Each suspension arm swings on two bushed eyes, and each eye needs an inner sleeve that stays still while the arm turns.

From the middle of the eye outward, the stack is: the eye, 24 long; on each side a polymer bush flange of 2.4; then a steel thrust washer of 1.5. The bushes have a 16 mm bore. The fork outside has 3 mm cheeks of S235, 32.6 apart. An M10 bolt with about 15 kN draws them onto the sleeve, and the arm must still swing freely by 12.5° each way.

An emergency stop loads the sleeve crosswise with 6 kN, spread over its middle 24 mm. The joint sees water and road salt. We fit eight to a vehicle and build 100 vehicles a year.

The length decides whether the arm swings. Eye, flanges and washers add up to 31.8 mm, so a 32 mm sleeve keeps 0.2 mm of end play when the cheeks are pulled tight against it. The fork's spare 0.6 mm lets it slide in.

The outside is 15.94 mm, which leaves a running fit in the 16 mm bushes after 8 µm of zinc. The bore is 10.2 mm for the bolt. Half-millimetre chamfers outside lead it into the bushes.

I turn it from C45 bar, part it off and face both ends. The bolt puts 15,000 N on 94 mm² of end face, or 160 MPa, which the S235 cheeks bear. As a simple beam the sleeve sees 30 N m on 331 mm³, or 91 MPa. Tumbling takes off the burrs before plating.

The model, in FreeCAD:

```python
"""Pivot sleeve."""

import FreeCAD as App
import Part
from FreeCAD import Vector

PIVOT_D = 10
PIVOT_L = 32
LEAD_IN = 1
SLEEVE_D = 16

sleeve = Part.makeCylinder((SLEEVE_D - 0.06) / 2, PIVOT_L)
rims = [e for e in sleeve.Edges if isinstance(e.Curve, Part.Circle)]
sleeve = sleeve.makeChamfer(LEAD_IN / 2, rims)

bore = Part.makeCylinder((PIVOT_D + 0.2) / 2, PIVOT_L + 2, Vector(0, 0, -1))

result = sleeve.cut(bore)
Part.show(result)
```
